Needed: 100,000 a year of a cover for the battery pocket in the underside of a robot vacuum cleaner. A service centre opens it perhaps once in the robot's life.

Measured from the centre of the pocket:
- The pocket's opening is 78 mm fore and aft by 76.6 mm across.
- The pack weighs 190 g, measures 68 x 75 x 19.5 mm and rests on this part. Foam above it takes up the play. Allow for knocks of ten times the pack's weight.
- The chassis, in ABS, has two blind 2.1 mm pilot holes, 46 mm to the left and right of centre.
- The chassis can be recessed to suit, up to 2 mm deep, within 86 x 106 mm.
- The part itself must lie flush with the underside, and screw heads may stand no more than 3 mm below it, because door strips pass beneath.
- Dust must not find a straight way in.

The door is a flat plate that fills the 2 mm recess. I mould it in ABS like the chassis, so that the two shrink and wear alike.

The plate is 82 x 80.6 mm, which overlaps the pocket by 2 mm all round. It rests on that ledge, and dust has to turn a corner to get in. Two round-ended ears, 10 mm wide, reach out to the pilot holes and have 2.9 mm clearance holes for 2.6 mm screws. The heads stand about 2.2 mm below the underside.

Ten times the pack's weight is 19 N. Between screws 92 mm apart the bending moment is about 260 N mm, and a plate 82 mm wide and 2 mm thick sees 5 MPa. The narrow ears see about 8 MPa where they join it. It therefore needs no ribs, which would take room from the pack. Three short grooves, 0.6 mm deep, lie in the outer face near one end.

The model, in CadQuery:

```python
"""Battery door. X points forward, Y to the left, Z up. The pocket's centre is at X = 43, Y = 0, and the outer face at Z = 0."""

import cadquery as cq

WALL = 2
CLEAR = 2.9
POCKET = (4, 82, 38.3)
DOOR_SCREWS = [(43, 46), (43, -46)]


def door_outline():
    plate = (
        cq.Workplane("XY")
        .center((POCKET[0] + POCKET[1]) / 2, 0)
        .rect(POCKET[1] - POCKET[0] + 2 * 2, 2 * (POCKET[2] + 2))
        .extrude(WALL)
        .edges("|Z")
        .fillet(3)
    )
    ears = cq.Workplane("XY").center(43, 0).slot2D(2 * 46 + 10, 10, 90).extrude(WALL)
    return plate.union(ears)


def make_battery_door():
    screws = cq.Workplane("XY").pushPoints(DOOR_SCREWS).circle(CLEAR / 2).extrude(WALL)
    grooves = (
        cq.Workplane("XY")
        .pushPoints([(x, 0) for x in (14, 18, 22)])
        .slot2D(24 + 2, 2, 90)
        .extrude(0.6)
    )
    return door_outline().cut(screws).cut(grooves)


result = make_battery_door()
```
